- Job: locate a tray of 96 pipette tips, or a plate, on a pipetting robot's deck.
- Datum: middle of the floor that the tray stands on, in mm.
- Tray: 127.76 × 85.48, pushed into the front right corner. Tips at 9 pitch, 12 × 8, are 5.1 across at floor level and end 34.4 below it.
- Four posts 9.5 across at ±62.7, ±41.6 carry it; their tops are at z −9, and M3 screws run down through them.
- Two leaf springs push the tray: one on the left end at y 0, one on the back at x 36. Each needs an M3 thread at z −5.5 and a free space 8 wide to move in.
- A gripper 35 wide takes the tray at front and back.
- Load: 160 N down on any column of eight tips.
- Neighbouring nests: 150 away in x, 120 in y.
- Wiped with 70% ethanol.
- 900 a year.

Tips have to hang through this piece while it bears the force of seating them. It is milled from aluminium 6061, 140 × 98 × 12 mm, and anodised against wear and wiping.

The recess is 128.4 × 86.2 mm and 3 mm deep, with a 0.8 mm chamfer that leads the tray in. Round reliefs of 6.5 mm clear its corners and, sunk 4 mm deeper, take the heads of the post screws, so one tool position serves both.

The 96 holes are 6.5 mm. With the tray pushed into its corner, 0.32 mm to the right and 0.36 mm to the front, a tip still clears its hole by 0.2 mm. Through one column of holes 98 − 8 × 6.5 = 46 mm of floor remains, 9 mm thick. With 160 N at the middle of a 125 mm span, that section sees 8 MPa.

A 40 mm gap through the front and back rims admits the gripper, and two slots 10 mm wide give the springs room.

CAD program (CadQuery, mm):

```python
"""Raised nest."""

import cadquery as cq

PITCH = {3: 0.5}
CLEAR = {3: 3.4}
COUNTERBORE = {3: 6.5}
WELL_PITCH = 9
STRIP = 0.3
NEST, NEST_RECESS, NEST_RIM, LEAD_IN = (140, 98), (128.4, 86.2), 3, 0.8  # SBS nest
NEST_RELIEF = COUNTERBORE[3]
GRIPPER_GAP, TIP_PASS = 40, 6.5  # the tips hang through the raised nests' floors, which bear the force of seating them
NEST_HIGH = 12
POST_SUNK = 4
CLIP_WIDE = 8
CLIP_SCREW = -5.5
CLIP_SCREW_LENGTH = 6
CLIP_ROOM_LONG, CLIP_ROOM_BOTTOM = 18, -2
CLIP_END = (-NEST[0] / 2, 0)
CLIP_BACK = (36, NEST[1] / 2)


def clip_room(x, y, wide, deep):
    """The room for a clip, with its upright edges rounded."""
    return (
        cq.Workplane("XY", origin=(x, y, CLIP_ROOM_BOTTOM))
        .rect(wide, deep)
        .extrude(NEST_RIM - CLIP_ROOM_BOTTOM)
        .edges("|Z")
        .fillet(3)
    )


def tapped(plane, origin, d, length):
    """Threads go 1.5 pitches past the screws' tips and their core holes as far again."""
    pitch = PITCH[d]
    thread = cq.Workplane(plane, origin=origin).circle(d / 2).extrude(length + 1.5 * pitch)
    core = cq.Workplane(plane, origin=origin).circle((d - pitch) / 2).extrude(length + 3 * pitch)
    return thread.union(core)


def nest():
    """An SBS nest; the origin is the middle of its floor."""
    plate = (
        cq.Workplane("XY", origin=(0, 0, NEST_RIM))
        .rect(*NEST)
        .extrude(-NEST_HIGH)
        .edges("|Z")
        .fillet(2)
    )
    recess = cq.Workplane("XY").rect(*NEST_RECESS).extrude(NEST_RIM)
    gripper_gap = cq.Workplane("XY").rect(GRIPPER_GAP, NEST[1]).extrude(NEST_RIM)
    inside = cq.selectors.BoxSelector(
        (-NEST_RECESS[0] / 2 - 1, -NEST_RECESS[1] / 2 - 1, NEST_RIM - 1),
        (NEST_RECESS[0] / 2 + 1, NEST_RECESS[1] / 2 + 1, NEST_RIM + 1),
    )
    return (
        plate.cut(recess)
        .faces(">Z")
        .edges(inside)
        .chamfer(LEAD_IN)
        .cut(gripper_gap)
        .cut(clip_room(*CLIP_END, CLIP_ROOM_LONG, CLIP_WIDE + 2))
        .cut(tapped("YZ", (CLIP_END[0] - STRIP, CLIP_END[1], CLIP_SCREW), 3, CLIP_SCREW_LENGTH))
        .cut(clip_room(*CLIP_BACK, CLIP_WIDE + 2, CLIP_ROOM_LONG))
        .cut(tapped("XZ", (CLIP_BACK[0], CLIP_BACK[1] + STRIP, CLIP_SCREW), 3, CLIP_SCREW_LENGTH))
    )


def make_raised_nest():
    return (
        nest()
        .rarray(WELL_PITCH, WELL_PITCH, 12, 8)
        .hole(TIP_PASS)
        # the counterbores of the post screws also relieve the corners of the recess
        .rarray(NEST_RECESS[0] - 3, NEST_RECESS[1] - 3, 2, 2)
        .cboreHole(CLEAR[3], NEST_RELIEF, NEST_RIM + POST_SUNK)
    )


result = make_raised_nest()
```
